Design a toy robot's left arm with a rigid open claw. A child turns it by hand and it stays put. 100,000 a year.

Datum: shoulder axis at the robot's middle plane; x outward, in mm.

- The body and a cap close round the arm's root. They form a bore of 11.2 from x 14.4 to 21.4, then one of 8.2 to the shoulder's outer face at 24.3.
- A greased O-ring, 8.5 × 1.5, works in the larger bore.
- A fixed stop fills 60 degrees at the bottom of that bore, from radius 3 outwards, up to x 16.8.
- At rest the arm points forwards, 14 degrees below level. It turns 10 degrees down and 194 up and over.
- The body's flanks rise to 13 below the axis in front and 5 below it behind. They widen downwards, past x 39 at about 17 and 11 below it, and on to 41.
- Nothing beyond x 52.
- Load: 20 N on the claw at either end of travel. Drops from 850 mm.

The shoulder closes round the arm, so its root can be wider than the neck that passes the wall. An 11 mm drum sits in the large bore and an 8 mm neck in the small one; the step keeps the arm in. A groove 8.7 mm across squeezes the O-ring by about 16 per cent for friction.

The end of the drum carries a 96 degree tooth. With the 60 degree stop, that leaves the required 204 degrees.

The claw is 7.2 mm wide, centred at x 42.6, with its inner side at x 39, beside the flanks; the stop ends each swing before it touches them. It reaches 29 mm from the axis. A 20 N push bends the neck at the shoulder's face with 20 × 18.3 = 366 N mm. On a tube of 8 mm outside and 5.3 mm inside that is 9 MPa, and the twist of 20 × 29 = 580 N mm adds 7 MPa of shear, well within ABS. The tooth is loaded harder. It meets the stop from radius 3 to 5.15, over a length of 2.1 mm, with 580 / 4.1 = 141 N on 4.5 mm², or 31 MPa. ABS yields at about 40, so it holds, with little to spare.

The bore through the root and a pocket in the limb thin the thick sections, but between them about 5 mm of solid stays on either side, where injection-moulded ABS can sink. Place the gate close to these spots, so that they are packed while they set, and look for dents there on the first mouldings.

ABS is tough, but no sum here shows that the arm survives the drops. The claws stand out furthest, so a fall on the side lands on them. Drop moulded toys from 850 mm on to each claw before the arm is released.

The outlines of the claw's two sides are rounded by 0.8 mm. That alone leaves any edge that runs across the claw: a lower jaw cut off square would keep two, of 90 degrees, and a thumb trimmed round as seen from above would be sharp along the cut. So the jaw ends in a half round of 1.45 mm radius and the thumb in one of 1.4, and the 0.8 mm runs on round both ends. At the end of the upward swing the thumb hangs 9.7 below the axis, about 1.3 above the level where the flank passes x 39.

The model, in build123d:

```python
"""Left arm, drawn about the shoulder axis from the robot's middle plane: x up, y ahead along the arm, z outward (the brief's x)."""

import math
from functools import cache
from build123d import *

DRAFT = 0.6
SHOULDER_X = 24.5
ARM_DROOP = 14
PEG_D = 8
PEG_BORE = 5.4
SADDLE_X = 21.5
DRUM_D, DRUM_X, TOOTH_X = 11, (17.1, SADDLE_X - 0.25), 14.7  # the peg's head is a second bearing, and ends in the stop tooth
RING_X = 19.2
GROOVE_D = 8.7
GROOVE_W = 2
STOP_ANGLE = 60
ARM_ROWS = ((-6.1, 1.2, 25.5, 27, 28.5), (-5.9, 3.4, 23, 27, 32.5), (-3.2, 5.8, 22.5, 27.5, 37), (1, 6.6, 22.5, 29.5, 40.8), (6, 5.9, 29.8, 34.8, 44), (10, 5.3, 33.5, 39.5, 45.6), (13, 4.8, 38.6, 42.2, 46), (15.5, 4.5, 39.5, 42.6, 45.7))
CLAW_REACH, CLAW_R, CLAW_GAP_R, CLAW_X, CLAW_W, CLAW_EDGE = 20.8, 7, 4.1, 42.6, 7.2, 0.8
THUMB_TIP, THUMB_ANGLE, THUMB_T = (8.3, 5.9), 42, 2.8  # from the claw's middle
ARM_RANGE = (-10, 194)
Z = Vector(0, 0, 1)


def tan(degrees):
    return math.tan(math.radians(degrees))


def polar(r, degrees):
    return Vector(r * math.cos(math.radians(degrees)), r * math.sin(math.radians(degrees)))


def block(xs, ys, zs):
    """A box between three pairs of limits."""
    (x0, x1), (y0, y1), (z0, z1) = sorted(xs), sorted(ys), sorted(zs)
    return Solid.make_box(x1 - x0, y1 - y0, z1 - z0, Plane((x0, y0, z0)))


def rod(at, way, d, length):
    return Solid.make_cylinder(d / 2, length, Plane(at, z_dir=way))


def post(at, way, d, length, draft=DRAFT):
    """A drafted boss, or the pin that cores a hole: d across at its tip `at`, growing along `way`."""
    return Solid.make_cone(d / 2, d / 2 + length * tan(draft), length, Plane(at, z_dir=way))


def drafted(outline, move, draft=DRAFT):
    """An outline drawn along `move`, narrowing by the draft (growing, if that is negative)."""
    wire = outline.faces()[0].outer_wire()
    far = wire.offset_2d(-move.length * tan(draft), Kind.INTERSECTION).translate(move)
    return Solid.make_loft([wire, far], ruled=True)


def slot(plane, a, b, width):
    a, b = Vector(*a), Vector(*b)
    with BuildSketch(plane) as sketch:
        SlotCenterPoint((a + b) / 2, b, width)
    return sketch.sketch.face()


def eased(points, steps=3):
    """Points on the cubic B-spline of a control polygon, from its first corner to its last."""
    p = [points[0] * 2 - points[1], *points, points[-1] * 2 - points[-2]]
    weights = [((1 - t) ** 3, 3 * t ** 3 - 6 * t * t + 4, -3 * t ** 3 + 3 * t * t + 3 * t + 1, t ** 3) for t in (k / steps for k in range(steps))]
    return [(a * w[0] + b * w[1] + c * w[2] + d * w[3]) / 6 for a, b, c, d in zip(p, p[1:], p[2:], p[3:]) for w in weights] + [points[-1]]


def closed(ring):
    """A half ring with its two mirrored neighbours."""
    return [Vector(-ring[1].X, ring[1].Y, ring[1].Z), *ring, Vector(-ring[-2].X, ring[-2].Y, ring[-2].Z)]


def skin(cage, steps=3):
    """The smooth solid of a control cage: half rings from x = 0 round to x = 0, the first and the last one flat."""
    wires = []
    for ring in zip(*(eased([Vector(p) for p in column], steps) for column in zip(*cage))):
        p = closed(ring)
        points = [(a + b * 4 + c) / 6 for a, b, c in zip(p, p[1:], p[2:])]
        half = Edge.make_spline(points, [(p[2] - p[0]) / 2, (p[-1] - p[-3]) / 2], parameters=list(range(len(points))), scale=False)
        wires.append(Wire([half, half.mirror(Plane.YZ)]))
    return Solid.make_loft(wires)


def arm_cage():
    return [[(0, y, z0), (0.7 * h, y, z0), (h, y, mid - 0.5 * min(mid - z0, z1 - mid)), (h, y, mid + 0.5 * min(mid - z0, z1 - mid)), (0.8 * h, y, z1), (0, y, z1)] for y, h, z0, mid, z1 in ARM_ROWS]


def claw_outline(off_middle=0.0):
    less = abs(off_middle) * tan(1.5)
    c, r0, r1, thumb = Vector(0, CLAW_REACH), CLAW_GAP_R + less, CLAW_R - less, THUMB_T / 2 - less
    tip, side = c + Vector(THUMB_TIP), polar(thumb, THUMB_ANGLE - 90)
    with BuildSketch(Plane.XY.offset(CLAW_X + off_middle)) as sketch:
        with BuildLine():
            jaw = ThreePointArc(c + polar(r1, 150), c + polar(r1, 270), c + polar(r1, 10))
            back = Spline(jaw @ 1, tip + side, tangents=(polar(1, 100), polar(1, THUMB_ANGLE)))
            end = ThreePointArc(back @ 1, tip + polar(thumb, THUMB_ANGLE), tip - side)
            palm = Spline(end @ 1, c + polar(r0, 15), tangents=(polar(-1, THUMB_ANGLE), polar(1, 285)))
            gap = ThreePointArc(palm @ 1, c + polar(r0, 270), c + polar(r0, 150))
            ThreePointArc(gap @ 1, c + polar((r0 + r1) / 2, 150) + polar((r1 - r0) / 2, 60), jaw @ 0)  # the lower jaw's tip, a half round
        make_face()
    return sketch.sketch.face()


@cache
def make_left_arm():
    limb = skin(arm_cage())
    with BuildPart() as claw:
        loft([claw_outline(k * CLAW_W / 2) for k in (-1, 0, 1)], ruled=True)
        fillet([edge for side in claw.faces().filter_by(Axis.Z) for edge in side.edges()], CLAW_EDGE)  # runs on round the ends of jaw and thumb
    with BuildPart() as coring:
        add([post((0, 0, 42), -Z, PEG_BORE - 0.5, 42 - TOOTH_X), drafted(slot(Plane.XY.offset(44), (0, 8.5), (0, 11), 4.4), -Z * 19, -1)])
        add(limb.translate(-Z * 2.6).fuse(block((-5, 5), (-3.2, 15), (10, 31)), block((-3, 3), (4, 15), (30, 38))), mode=Mode.INTERSECT)
    down = 180 - ARM_DROOP
    tooth_from, tooth_to = down + STOP_ANGLE / 2 + ARM_RANGE[1] - 360, down - STOP_ANGLE / 2 + ARM_RANGE[0]
    with BuildPart() as peg:  # neck, grooved drum and stop tooth
        add(rod((0, 0, DRUM_X[0]), Z, DRUM_D, DRUM_X[1] - DRUM_X[0]))
        chamfer(peg.edges().filter_by(GeomType.CIRCLE), 0.3)
        add(rod((0, 0, RING_X - GROOVE_W / 2), Z, DRUM_D + 1, GROOVE_W).cut(rod((0, 0, 0), Z, GROOVE_D, SADDLE_X)), mode=Mode.SUBTRACT)
        add(rod((0, 0, DRUM_X[1]), Z, PEG_D, SHOULDER_X + 3 - DRUM_X[1]))
        add(Solid.make_cylinder(DRUM_D / 2 - 0.35, DRUM_X[0] - TOOTH_X, Plane((0, 0, TOOTH_X), x_dir=polar(1, tooth_from), z_dir=Z), tooth_to - tooth_from))
    with BuildPart() as arm:
        add(limb)
        add(block((-10, 10), (-10, 20), (0, SHOULDER_X)), mode=Mode.SUBTRACT)
        add([claw.part, peg.part])
        add(coring.part, mode=Mode.SUBTRACT)
    return arm.part


result = make_left_arm()
```
